- Holds a belt pulley still above a hollow reducer, and leads a vacuum tube and a sensor lead up through it.
- Datum: the floor of the recess, 84 mm across and 2.5 mm deep, in the underside of the plate that carries it, z upward.
- Plate: 20 mm bore, 5.5 mm deep; six M4 clearance holes on a 33 mm circle, from 30°; a slot for a 6 mm dowel at 16.5 mm radius, 0°.
- Reducer: spinning bore of 21 mm, z = 26 to 77.5.
- Above it: a 17 x 30 x 7 bearing from z = 81, then 9.5 mm of pulley bore and a 16 mm long clamping bush, all 17 mm inside.
- A guide bush, 12.06 mm across and 4.5 mm long, is pressed into each end.
- A connector of 4 x 2.8 mm section must pass.
- Load: 30 N m of torque, and 750 N of belt pull at z = 107.
- 150 a year.

Any twist here becomes an error of the arm, and the reducer's bore limits the outside. So I choose steel: aluminium would twist about three times as far. 303 turns well and needs no coating.

The shank is 19.5 mm across, 0.75 mm clear of the spinning bore. At z = 81 it steps to 17 mm, and the shoulder stops the bearing. The seat runs on to 113.5 mm for pulley and clamping bush.

The bore is 12 mm below and at the very top, for the guide bushes. Between them, under the clamped seat, it narrows to 8.5 mm. That leaves a thicker wall to grip and still passes the connector.

The weakest section is at the step, 17 mm outside and 12 mm inside. 30 N m gives 41 MPa of shear there, and the belt about 44 MPa of bending, with the bearing steadying the tube.

A 44 mm flange, 8 mm thick, has six M4 threads and a reamed dowel hole. The pilot centres it.

The model, in CadQuery:

```python
"""Shoulder tube. Runs up through the R reducer and holds the shoulder pulley still; a dowel and six screws take its torque into the drive plate."""

import math
import cadquery as cq

DRILL_POINT = 140
DOWEL_D = 6
LEAD_IN = 0.5  # chamfer on seats and spigots
PILOT_PLAY = 0.04  # comes off the spigot
PRESS = -0.02
DECK_T = 16  # under each reducer's flange
MOTOR_PLATE_T = 8
PILLAR_L = 36
DRIVE_PLATE_Z = -DECK_T - PILLAR_L  # its top, below the reducer's seat
TUBE_FLANGE_D = 44
TUBE_FLANGE_T = 8
TUBE_PCD = 33
TUBE_SCREWS = 6
TUBE_PILOT_D = 20
COLUMN_RECESS = 2.5
TUBE_Z = DRIVE_PLATE_Z - MOTOR_PLATE_T + COLUMN_RECESS  # seat of the tubes' flanges
R_SEAT = 562  # seat of the R reducer
JOINT_BEARING = (17, 30, 7)  # 6903: bore, outside, width
POST_BORE, NARROW_BORE, POST_D = 12, 8.5, 19.5
BUSH_L = 4.5
SHOULDER_BEARING_Z = 585.5
SHOULDER_SEAT_L = 9.5
LOCKING_L = 16


def point_of(d):
    return d / 2 / math.tan(math.radians(DRILL_POINT / 2))


TUBE_SHOULDER = SHOULDER_BEARING_Z - R_SEAT - TUBE_Z
TUBE_TOP = TUBE_SHOULDER + JOINT_BEARING[2] + SHOULDER_SEAT_L + LOCKING_L
PILOT_D = TUBE_PILOT_D - PILOT_PLAY
PILOT_L = MOTOR_PLATE_T - COLUMN_RECESS

# Half section, as (diameter, z) corners.
# Under the lead bush in the top end, the bore narrows and leaves wall for the locking bush.
SHOULDER_TUBE = [
    (POST_BORE, -TUBE_FLANGE_T),
    (TUBE_FLANGE_D, -TUBE_FLANGE_T),
    (TUBE_FLANGE_D, 0),
    (PILOT_D, 0),
    (PILOT_D, PILOT_L),
    (POST_D, PILOT_L + 1),
    (POST_D, TUBE_SHOULDER),
    (JOINT_BEARING[0], TUBE_SHOULDER),
    (JOINT_BEARING[0], TUBE_TOP),
    (POST_BORE, TUBE_TOP),
    (POST_BORE, TUBE_TOP - BUSH_L),
    (NARROW_BORE, TUBE_TOP - BUSH_L),
    (NARROW_BORE, TUBE_SHOULDER + point_of(POST_BORE - NARROW_BORE)),
    (POST_BORE, TUBE_SHOULDER),
]

tube = (
    cq.Workplane("XZ")
    .polyline([(d / 2, z) for d, z in SHOULDER_TUBE])
    .close()
    .revolve(360, (0, 0, 0), (0, 1, 0))
)

# Lead-ins at both ends, and the flange's rims
tube = tube.faces(">Z").edges("%CIRCLE").chamfer(LEAD_IN)
tube = tube.faces("<Z").edges(cq.selectors.RadiusNthSelector(0)).chamfer(LEAD_IN)
tube = tube.edges(cq.selectors.RadiusNthSelector(-1)).chamfer(0.3)

# Screws and dowel through the flange
tube = (
    tube.copyWorkplane(cq.Workplane("XY"))
    .polarArray(TUBE_PCD / 2, 30, 360, TUBE_SCREWS)
    .hole(4, TUBE_FLANGE_T)
)
tube = (
    tube.copyWorkplane(cq.Workplane("XY"))
    .pushPoints([(TUBE_PCD / 2, 0)])
    .cskHole(DOWEL_D + PRESS, DOWEL_D + PRESS + 2 * LEAD_IN, 90, TUBE_FLANGE_T)
)

result = tube
```
